Two inductive switches inside a router spindle report whether the tool is clamped or released. Each needs an adjustable mount.

The mount lies against a flat upright wall. Level with each switch, the wall has an M4 thread 11 mm to either side, and between them runs an upright slot 8 mm wide. The switch is M5 × 0.5 and 30 mm long, with an 8 mm hexagon nut. Its face must stand 0.5 mm from a steel rim 22 mm beyond the wall's near face.

The switches sit 8 mm above and below the centre of a pocket 48 mm wide and 36 mm high. Setting the clamping springs shifts both rims together, so both switches must follow by 2.5 mm up or down. The mount carries only the switch and its cable, beside a motor running at 24,000 rpm. A cover keeps dust out. Make 800 a year.

Each switch needs two adjustments: along its own axis for the gap, and up or down to find its rim. The switch's thread gives the first and a pair of slots gives the second.

The mount is a flat plate, laser-cut from 3 mm 5052 sheet, then drilled and tapped. Three millimetres gives six turns of the 0.5 mm thread, and the switch's own nut locks it.

The slots are 4.5 mm wide and 9.5 mm long. An M4 screw can therefore move 5.5 mm in them; 5 mm is needed. They stand 11 mm either side of the switch, leaving room for washers beside the hexagon nut.

At 15 mm high, two plates sit 1 mm apart at their 16 mm spacing. Together they take 31 mm of the 36 mm pocket, so the pair can shift 2.5 mm either way. One can't move more than 1 mm towards the other unless that one moves too.

The part in FreeCAD (millimetres):

```python
"""Sensor slide, drawn lying flat: Z = 0 goes against the wall, Y points up it, and the switch's axis is at the origin."""

import FreeCAD as App
import Part
from FreeCAD import Vector


def slab(centre, width, height, radius, thickness):
    corner = Vector(centre[0] - width / 2, centre[1] - height / 2, 0)
    box = Part.makeBox(width, height, thickness, corner)
    return box.makeFillet(radius, [e for e in box.Edges if e.BoundBox.ZLength > thickness / 2])


SLIDE_T, SLIDE_SCREWS, SLIDE_TRAVEL, SLIDE_SLOT_W, SWITCH_D = 3, (-11, 11), 5, 4.5, 5  # each switch slides up and down the wall
SLIDE = slab((0, 0), 33, 15, 2, SLIDE_T)
SLIDE_SLOTS = [slab((y, 0), SLIDE_SLOT_W, SLIDE_SLOT_W + SLIDE_TRAVEL, 2, SLIDE_T) for y in SLIDE_SCREWS]

slide = SLIDE
for slot in SLIDE_SLOTS:
    slide = slide.cut(slot)
slide = slide.cut(Part.makeCylinder(SWITCH_D / 2, SLIDE_T))

result = slide
Part.show(result)
```
